- Ring gear of a robot's wrist: it takes the planets' torque and turns the hand.
- Datum: wrist axis at the forearm's side face; z into the hand.
- Four planets of 29 teeth, module 0.8, 25° pressure angle, on a 36.8 mm circle at z 12.8–26.8.
- It also clamps the outer ring of a crossed-roller bearing, 66 mm outside, which ends at z 10.5. The hand's aluminium body has a ledge 0.2 mm lower.
- A lid closes the body at z 27.
- The body is only 72 mm high here and needs 2 mm of wall. Fore and aft of the axis, 45 mm are free.
- Torque: 185 N m rated, 240 peak, both ways.
- Greased. 10 a year.

Planets of 29 teeth on that circle need a ring of 75, which is 61.9 mm across the roots. The low body allows 67 mm outside, so above and below only 2.5 mm of rim remain. Alone, such a ring would bulge at each of the four planets. I draw it out fore and aft into two flanges, 42 mm from the axis, where there is room; they stiffen it and take the fastenings.

Four 5 mm dowels carry the torque: 240 / (4 × 0.038) = 1.6 kN each, or 80 MPa in shear. Four M4 screws then only clamp. The gear's underside meets the bearing 0.2 mm before the ledge, so the screws hold the outer ring without play. Their heads are sunk 5 mm, below the lid.

The outline is milled from heat-treated 42CrMo4, the dowel holes are reamed and the teeth wire-eroded, so no later hardening distorts the thin rim. I estimate 0.04 mm of give at rated load, still to be measured.

The part in build123d (millimetres):

```python
"""Wrist reducer case."""

import math
from dataclasses import dataclass
from functools import cache
from build123d import *

ADD = Mode.ADD
CUT = Mode.SUBTRACT
HERE = Location()
FLIP = Rot(180, 0, 0)
SIDES = (-1, 1)  # left, right


def sin(degrees):
    return math.sin(math.radians(degrees))


def cos(degrees):
    return math.cos(math.radians(degrees))


def circle_of(d, count, start=0, at=(0, 0)):
    """Points on a pitch circle."""
    return [(at[0] + d / 2 * cos(start + 360 * k / count), at[1] + d / 2 * sin(start + 360 * k / count)) for k in range(count)]


def grid(xs, ys):
    return [(x, y) for x in xs for y in ys]


def above(points, z):
    """Mouths of holes in a face that looks up."""
    return [Pos(x, y, z) for x, y in points]


def below(points, z):
    """Mouths of holes in a face that looks down."""
    return [Pos(x, y, z) * FLIP for x, y in points]


@dataclass(frozen=True, eq=False)
class Screws:
    """Like screws: the seats of their heads, the grip from there to the tapped piece, and how deep the heads are sunk."""

    kind: str
    m: int
    length: float
    grip: float
    at: list
    sink: float = 0


@dataclass(frozen=True)
class Gear:
    """Involute spur teeth; each is thinned by a share of the module."""

    module: float
    teeth: int
    width: float
    pressure: float = 25
    thinning: float = 0.02

    @property
    def r(self):
        return self.module * self.teeth / 2

    @property
    def tip(self):
        return 2 * (self.r + self.module)

    @property
    def backlash(self):
        return self.thinning * self.module


CLEARANCE = {3: 3.4, 4: 4.5, 5: 5.5, 6: 6.6, 8: 9, 10: 11, 12: 13}
COUNTERBORE = {3: 6.5, 4: 7.5, 5: 9.5, 6: 11, 8: 14, 10: 17.5}
CAP = "ISO4762"
SUNK = "ISO10642"
LEAD_IN = 0.5  # chamfer on bores, spigots and shaft ends
SNUG = 0.01  # the dowel holes are twice this wider than their dowels
RING_PLAY = 0.2
PINCH = 0.2  # the seats of a crossed-roller ring (8 +0/-0.12 wide) are so much shorter than it, so that the screws clamp it
RING_ADDENDUM = 0.8  # modules; the teeth of ring gears are shortened to clear their planets


@dataclass(frozen=True)
class Stage:
    """A sun and four planets, which run on bushes on pins; z is the planets' lower face."""

    sun: Gear
    planet: Gear
    z: float
    bush: tuple  # bore, diameter, length
    pin_l: float

    @property
    def pin_seat(self):
        return self.pin_l - self.planet.width - GEAR_GAP

    @property
    def ring(self):
        return Gear(self.sun.module, self.sun.teeth + 2 * self.planet.teeth, 0, thinning=self.sun.thinning)

    @property
    def pins(self):
        return circle_of(2 * (self.sun.r + self.planet.r), 4)

    @property
    def top(self):
        return self.z + self.planet.width


@dataclass(frozen=True, eq=False)
class Reducer:
    """The core is bolted to one link and carries the last planets; the ring gear is dowelled and screwed into the next link, which turns on a crossed-roller ring.

    The ring gear clamps the bearing's outer ring, and a presser plate on the core its inner ring.
    """

    stage: Stage
    bearing: tuple  # bore, diameter, ends
    ring_d: float
    end: float
    core_screws: Screws
    ring_screws: Screws
    dowels: list
    dowel: tuple  # diameter, length
    lug_r: float  # the ring gear's pocket round each screw and dowel
    presser_screws: Screws
    crown: tuple = ()  # radii of the hub and of the bosses round the pins, where the core stands up through the presser plate


GEAR_GAP = 0.2
WRIST_FLOOR = 8
WRIST_STAGE = Stage(Gear(0.8, 17, 14, thinning=0.04), Gear(0.8, 29, 14, thinning=0.04), 12.8, (10, 12, 12), 32)  # in the hand's body, z from the forearm's side face
WRIST_REDUCER = Reducer(
    WRIST_STAGE, bearing=(50, 66, 2.5, 10.5), ring_d=67.4, end=WRIST_STAGE.top + GEAR_GAP,
    core_screws=Screws(CAP, 6, 18, WRIST_FLOOR, below(circle_of(37, 4, 45), -WRIST_FLOOR)),
    ring_screws=Screws(CAP, 4, 20, 11.5 + PINCH, above(grid((-32, 32), (-21.5, 21.5)), 22), 5),
    dowels=grid((-37, 37), (-9, 9)), dowel=(5, 20), lug_r=5.5,
    presser_screws=Screws(SUNK, 3, 8, 2 + PINCH, above(circle_of(43, 4, 25) + circle_of(43, 4, 65), 12.5)),  # tightened to 0.6 N m
)


def belt(circles):
    """The outline of a belt round circles (x, y, r), listed anticlockwise."""

    def on(circle, angle):
        return circle[0] + circle[2] * cos(angle), circle[1] + circle[2] * sin(angle)

    pairs = list(zip(circles, circles[1:] + circles[:1]))
    normals = [math.degrees(math.atan2(b[1] - a[1], b[0] - a[0]) - math.acos((a[2] - b[2]) / math.dist(a[:2], b[:2]))) for a, b in pairs]
    with BuildSketch(mode=Mode.PRIVATE) as sketch:
        with BuildLine():
            for (a, b), arrives, leaves in zip(pairs, normals[-1:] + normals, normals):
                ThreePointArc(on(a, arrives), on(a, arrives + (leaves - arrives) % 360 / 2), on(a, leaves))
                Line(on(a, leaves), on(b, leaves))
        make_face()
    return sketch.sketch


def prism(sketch, z0, z1, mode=ADD, at=HERE):
    extrude(at * Pos(0, 0, z0) * sketch, z1 - z0, dir=Plane(at).z_dir, mode=mode)


def disc(d, z0, z1, mode=ADD, at=HERE):
    with Locations(at * Pos(0, 0, (z0 + z1) / 2)):
        Cylinder(d / 2, z1 - z0, mode=mode)


def turned(profile, mode=ADD, at=HERE):
    """Revolves points (diameter, z) about z; a third number chamfers that corner."""
    with BuildSketch(Plane.XZ, mode=Mode.PRIVATE) as section:
        with BuildLine():
            Polyline([(p[0] / 2, p[1]) for p in profile], close=True)
        make_face()
        for d, z, size in (p for p in profile if len(p) > 2):
            chamfer(section.vertices().sort_by_distance((d / 2, z, 0))[0], size)
    body = revolve(section.sketch, Axis.Z, mode=Mode.PRIVATE)
    add([place * body for place in (at if isinstance(at, list) else [at])], mode=mode)


def seat(mouths, *steps):
    """A stepped bore, (diameter, depth) from its mouth inward, with a lead-in."""
    profile, z = [(0, 0), (steps[0][0] + 2 * LEAD_IN, 0)], -LEAD_IN
    for d, depth in steps:
        profile += [(d, z), (d, -depth)]
        z = -depth
    turned(profile + [(0, z)], CUT, mouths)


def clear(screws, at=HERE):
    """Clearance holes, with their countersinks or counterbores."""
    d, top, end = CLEARANCE[screws.m], screws.sink, -screws.grip - 0.6
    if screws.kind == SUNK:
        mouth = 2.24 * screws.m
        head = [(mouth + 2 * top, top), (d, (d - mouth) / 2)]
    else:
        head = [(COUNTERBORE[screws.m], top), (COUNTERBORE[screws.m], 0), (d, 0)] if top else [(d, 0)]
    turned([(0, top), *head, (d, end), (0, end)], CUT, [at * place for place in screws.at])


def flank(gear, r, side, half_at_pitch):
    """The point at radius r on the involute that bounds a gap of an outer gear, or a tooth of an inner one."""
    pressure = math.radians(gear.pressure)
    roll = math.acos(min(gear.r * math.cos(pressure) / r, 1))
    half = half_at_pitch + math.tan(roll) - roll - math.tan(pressure) + pressure
    return r * math.cos(half), side * r * math.sin(half)


def inner_teeth(gear):
    """The opening of a ring gear; a gap points along x."""
    tip, root, half = gear.r - RING_ADDENDUM * gear.module, gear.r + 1.2 * gear.module, math.pi / gear.teeth / 2 - gear.backlash / gear.r / 2
    pitch = 360 / gear.teeth
    rising, falling = ([Vector(flank(gear, r, side, half)) for r in (tip, gear.r, root)] for side in SIDES)
    with BuildLine(mode=Mode.PRIVATE) as tooth:
        ThreePointArc(*rising[::-1])
        Line(rising[0], falling[0])
        ThreePointArc(*falling)
        Line(falling[-1], rising[-1].rotate(Axis.Z, pitch))
    with BuildSketch(mode=Mode.PRIVATE) as opening:
        make_face([edge.rotate(Axis.Z, (k + 0.5) * pitch) for k in range(gear.teeth) for edge in tooth.edges()])
    return opening.sketch


def ring_outline(unit, play=0):
    """The outline of a ring gear, and of its pocket: as high as the hand's body allows, and drawn out fore and aft into two stiff flanges."""
    lugs = [(x, y, unit.lug_r - play) for x, y in unit.dowels + [tuple(at.position)[:2] for at in unit.ring_screws.at]]
    half = sorted((lug for lug in lugs if lug[0] > 0), key=lambda lug: lug[1]) + [(0, 0, unit.ring_d / 2 - play)]
    return belt(half + [(-x, -y, r) for x, y, r in half])


def bore_for_teeth(gear, z0, z1):
    disc(round(2 * (gear.r - gear.module), 1), z0, z1, CUT)


def ring_gear_blank(unit):
    with BuildPart() as blank:
        prism(ring_outline(unit, RING_PLAY), unit.bearing[3], unit.end)
        bore_for_teeth(unit.stage.ring, unit.bearing[3], unit.end)
        seat(below(unit.dowels, unit.bearing[3]), (unit.dowel[0] + 2 * SNUG, unit.end))
        clear(unit.ring_screws)
    return blank.part


def reducer_case(unit):
    with BuildPart() as case:
        add(ring_gear_blank(unit))
        prism(inner_teeth(unit.stage.ring), unit.bearing[3], unit.end, CUT)
    return case.part


@cache
def make_wrist_reducer_case():
    return reducer_case(WRIST_REDUCER)


result = make_wrist_reducer_case()
```
